We need the body of a vertical slide that lifts a glue valve by 100 mm. Datum: its lower mounting dowel, on the back plane; seen from the front, in mm.

Behind it, a carriage offers 4 mm dowels at 0 and 89.5 up, each with M4 threads 38 to either side. From the front, a key must reach the two screws of the carriage's own belt clamp, 36.8 up and 9 to either side.

In front it carries:
- a 15 mm guide rail, 250 long, middle 9 up and 21.5 left, its foot 9 forward, M4 at 60 pitch;
- a belt 14 right: NEMA 23 motor at 172 up, standing behind, and the tensioner's wheel at 89 down;
- a brake in front of the motor, on the same four holes, its lead going back through the housing 188 up and 37.5 left;
- a home sensor on two M3 screws 119 up, 31.5 and 38.5 right, its lead going back 137 up and 35 right.

The slider's two arms run 38.7 to 42.3 either side of the middle. Their feet begin 62 forward of the back plane. At the bottom its buffer must land 128 down; at the top a stop block is screwed in on the left, its lower face 146 up and its middle 41 forward, with M4 threads 12 and 21.5 above that face. A cap closes each end, on M3 screws 46 to either side, 14 and 48 forward.

Slider and payload weigh 47 N, taken 105 forward. Glue drips and dust are about. Build rate: 300 a year.

A channel gives a back to mount on and two sides that shield the slide, and it is the same all the way up. I extrude it in 6063-T6, 98 mm wide and 335 mm long.

The web is 6 mm: enough for M4 threads at the tensioner, and stiff enough to carry the motor. Under the rail a rib is milled to a seat 3 mm proud, so the rail's holes have 9 mm of thread, and a shoulder on it sets the rail straight.

The side walls are 6 mm, which leaves room for M3 threads in their ends to hold the caps. They stand 0.7 mm outside the slider's arms and end 1 mm behind its feet.

The load tips the housing with 47 × 105 = 4.9 N·m, or 55 N on a row of mounting screws. One dowel has a hole, the other a slot. The web's holes are made from behind and the rail seat from the front; the ends and one side wall are drilled separately. Anodised.

CAD program (FreeCAD, mm):

```python
"""Z housing.

x runs up, y to the left as seen from the front, and z forward. The lower dowel is at x = 377, y = 0, and the back plane is z = -6.
In the comments, a Z rail or slide is this one; X is the level slide behind it, whose saddle is the carriage.
"""

import FreeCAD as App
import Part
from FreeCAD import Vector

X, Y, Z = Vector(1, 0, 0), Vector(0, 1, 0), Vector(0, 0, 1)
PITCH = {3: 0.5, 4: 0.7, 5: 0.8, 6: 1, 8: 1.25, 10: 1.5}
CLEAR = {3: 3.4, 4: 4.5, 5: 5.5, 6: 6.6, 8: 9}
DOWEL_SLIP, DOWEL_SLOT = 4.04, 2  # the piece that slips over a pair has a hole and a slot, with 0.02 of play after anodising
LEAD_IN = 0.3
MOTOR_HOLES = 47.14
MOTOR_PILOT = 38.1
BRACKET_SCREWS = [(4, -16), (4, 16)]
LUG_AT = -27
LUG_SCREW = 8
JAW_SCREWS = [(-9, 4.8), (9, 4.8)]
SENSOR_SCREWS = [(7, -3.5), (7, 3.5)]
SENSOR_TAIL = 15
SENSOR_SIDE = -21
BUFFER_L = 15
OVERRUN = 5
LEAD_HOLE = 7
KEY_HOLE = 7
STOP_SCREWS = (12, 21.5)
WEB_T, SEAT_Z, SEAT_STOCK, RAIL_OFFSET = 6, 3, 0.5, 35.5  # X and Z
BIG_RAIL_W = 15
BIG_RAIL_PITCH = 60
BIG_BLOCK_H = 28
SHOULDER = (3, 1.5)  # the rail's datum edge
SADDLE_Z, SADDLE_T = SEAT_Z + BIG_BLOCK_H, 8
X_BELT_Z = 409
X_ARMS = ((-36, -28), (54, 61))
Z_TRAVEL = 100
Z_LOW = 336
Z_W = 98
Z_WALL = 6
Z_FRONT = 55
Z_BOTTOM = 249
Z_TOP = 584
Z_BELT = -14
Z_IDLER = 288
Z_MOTOR = 549
Z_SENSOR = 489
Z_RAIL = Z_BELT + RAIL_OFFSET
Z_SLIDER_L = 134
Z_RAIL_L, Z_RAIL_MID = 250, Z_LOW + Z_TRAVEL / 2
Z_STOP = Z_LOW + Z_TRAVEL + OVERRUN + Z_SLIDER_L / 2 + BUFFER_L
Z_MOUNT_SIDE = 38
Z_SCREW_SIDE = 46
Z_SCREW_WS = (42, 8)
BRAKE_LEAD_AT = (565, 37.5)


def on(spots, x=None, y=None, z=None):
    """Points from pairs: the coordinate that is given is the same for all."""
    return [Vector(x, a, b) if x is not None else Vector(a, y, b) if y is not None else Vector(a, b, z) for a, b in spots]


def moved(spots, da=0, db=0):
    return [(a + da, b + db) for a, b in spots]


def square(side):
    return [(a * side / 2, b * side / 2) for a in (-1, 1) for b in (-1, 1)]


def row(count, pitch, middle=0):
    return [middle + pitch * (k - (count - 1) / 2) for k in range(count)]


def soften(points, radius=0.5):
    """Rounds every corner between two straight edges, as an extrusion die needs."""
    corners = []
    for k, p in enumerate(points):
        before = (points[k - 1] - p).normalize() * radius
        after = (points[(k + 1) % len(points)] - p).normalize() * radius
        center = p + before + after
        middle = center + (p - center).normalize() * radius
        corners.append((p + before, middle, p + after))
    edges = []
    for k, (start, middle, end) in enumerate(corners):
        edges.append(Part.Arc(start, middle, end).toShape())
        edges.append(Part.LineSegment(end, corners[(k + 1) % len(corners)][0]).toShape())
    return Part.Face(Part.Wire(edges))


def slab(x0, x1, y0, y1, z0, z1):
    """A box from corner to corner."""
    return Part.makeBox(x1 - x0, y1 - y0, z1 - z0, Vector(x0, y0, z0))


def drilled(part, points, out, d, depth):
    return part.cut([Part.makeCylinder(d / 2, depth, p, out * -1) for p in points])


def coned(part, points, out, top, bottom):
    return part.cut([Part.makeCone(top / 2, bottom / 2, (top - bottom) / 2, p, out * -1) for p in points])


def tapped(part, points, out, m, depth, blind=False):
    """Threads at their major diameter; a blind one has two and a half pitches of core hole under it."""
    part = drilled(part, points, out, m, depth)
    if blind:
        pitch = PITCH[m]
        part = drilled(part, points, out, round(m - pitch, 1), depth + 2.5 * pitch)
    return part


def reamed(part, points, out, d, depth):
    """A hole with a lead-in."""
    part = drilled(part, points, out, d, depth)
    return coned(part, points, out, d + 2 * LEAD_IN, d)


def dowel_holes(part, points, out, depth):
    """What slips over a pair of dowels: a hole, and a slot that points at it."""
    part = reamed(part, points[:1], out, DOWEL_SLIP, depth)
    along = (points[1] - points[0]).normalize()
    tip = along * (DOWEL_SLIP / 2)
    side = along.cross(out) * (DOWEL_SLIP / 2)
    a = points[1] - along * (DOWEL_SLOT / 2)
    b = points[1] + along * (DOWEL_SLOT / 2)
    slot = Part.Wire([
        Part.LineSegment(a + side, b + side).toShape(),
        Part.Arc(b + side, b + tip, b - side).toShape(),
        Part.LineSegment(b - side, a - side).toShape(),
        Part.Arc(a - side, a - tip, a + side).toShape(),
    ])
    return part.cut(Part.Face(slot).extrude(out * -depth))


def countersunk(part, points, out, m, depth):
    part = drilled(part, points, out, CLEAR[m], depth)
    return coned(part, points, out, 2.24 * m, CLEAR[m])


def motor_holes(u, v=0):
    return moved(square(MOTOR_HOLES), u, v)


def lug_holes(u, v=0):
    return [(u + LUG_AT, v - LUG_SCREW), (u + LUG_AT, v + LUG_SCREW)]


def tensioner_holes(u, v=0):
    return moved(BRACKET_SCREWS, u, v) + lug_holes(u, v)


def big_rail_holes(length, middle, v):
    return [(u, v) for u in row(int((length - 20) // BIG_RAIL_PITCH) + 1, BIG_RAIL_PITCH, middle)]


def lead_hole(sensor, v):
    return sensor + SENSOR_TAIL + 10, v + SENSOR_SIDE


def rail_rib(v):
    """The rib that an X or Z rail's seat is milled from, with its datum shoulder, as corners of the section."""
    outer = v + BIG_RAIL_W / 2 + SHOULDER[0]
    step = v + BIG_RAIL_W / 2 - SEAT_STOCK
    inner = v - BIG_RAIL_W / 2 - 0.5
    return [
        (outer, 0),
        (outer, SEAT_Z + SHOULDER[1]),
        (step, SEAT_Z + SHOULDER[1]),
        (step, SEAT_Z + SEAT_STOCK),
        (inner, SEAT_Z + SEAT_STOCK),
        (inner, 0),
    ]


def rail_seat(v):
    """From the seat's open edge to its shoulder, beside a belt that runs at v."""
    return v + RAIL_OFFSET - BIG_RAIL_W / 2 - 1, v + RAIL_OFFSET + BIG_RAIL_W / 2


def drive_face(part, u0, u1, v, idler, motor, sensor, rail_holes):
    """Mills the rail seat of X or Z and drills what its drive is screwed to."""
    part = part.cut(slab(u0, u1, *rail_seat(v), SEAT_Z, SEAT_Z + 3))
    part = tapped(part, on(rail_holes, z=SEAT_Z), Z, 4, SEAT_Z + WEB_T)
    part = tapped(part, on(tensioner_holes(idler, v), z=0), Z, 4, WEB_T)
    part = tapped(part, on(moved(SENSOR_SCREWS, sensor, v + SENSOR_SIDE), z=0), Z, 3, WEB_T)
    part = drilled(part, [Vector(*lead_hole(sensor, v), 0)], Z, LEAD_HOLE, WEB_T)
    part = drilled(part, on(motor_holes(motor, v), z=0), Z, CLEAR[4], WEB_T)
    return drilled(part, [Vector(motor, v, 0)], Z, MOTOR_PILOT + 0.1, WEB_T)


X_BUFFER = (20, SADDLE_Z + SADDLE_T / 2)
Z_MOUNT_SCREWS = [(u, sum(arm) / 2) for arm in X_ARMS for u in (-Z_MOUNT_SIDE, Z_MOUNT_SIDE)]
Z_MOUNT_DOWELS = [(0, sum(arm) / 2) for arm in X_ARMS]


def z_housing_section():
    side, inside = Z_W / 2, Z_W / 2 - Z_WALL
    corners = [
        (-side, -WEB_T),
        (side, -WEB_T),
        (side, Z_FRONT),
        (inside, Z_FRONT),
        (inside, 0),
        *rail_rib(Z_RAIL),
        (-inside, 0),
        (-inside, Z_FRONT),
        (-side, Z_FRONT),
    ]
    return soften(on(corners, x=Z_BOTTOM), 0.4)


def on_housing(spots):
    """Places on the X saddle's arms, in the Z slide's frame."""
    return [(X_BELT_Z + v, -u) for u, v in spots]


Z_RAIL_HOLES = big_rail_holes(Z_RAIL_L, Z_RAIL_MID, Z_RAIL)
Z_HOUSING_DOWELS = on(on_housing(Z_MOUNT_DOWELS), z=-WEB_T)
Z_STOP_SCREWS = [Vector(Z_STOP + du, Z_W / 2, X_BUFFER[1]) for du in STOP_SCREWS]
Z_PORTS = [(s * Z_SCREW_SIDE, w) for s in (-1, 1) for w in Z_SCREW_WS]

housing = z_housing_section().extrude(X * (Z_TOP - Z_BOTTOM))
housing = drive_face(housing, Z_BOTTOM, Z_TOP, Z_BELT, Z_IDLER, Z_MOTOR, Z_SENSOR, Z_RAIL_HOLES)
housing = drilled(housing, on(on_housing(Z_MOUNT_SCREWS), z=0), Z, CLEAR[4], WEB_T)
housing = dowel_holes(housing, Z_HOUSING_DOWELS, Z * -1, WEB_T)
housing = drilled(housing, on(on_housing(JAW_SCREWS), z=0), Z, KEY_HOLE, WEB_T)  # for a key, to free the X belt
housing = drilled(housing, [Vector(*BRAKE_LEAD_AT, 0)], Z, LEAD_HOLE, WEB_T)
housing = countersunk(housing, Z_STOP_SCREWS, Y, 4, Z_WALL)
for u, out in ((Z_BOTTOM, X * -1), (Z_TOP, X)):
    housing = tapped(housing, on(Z_PORTS, x=u), out, 3, 8.5, blind=True)

result = housing
Part.show(result)
```
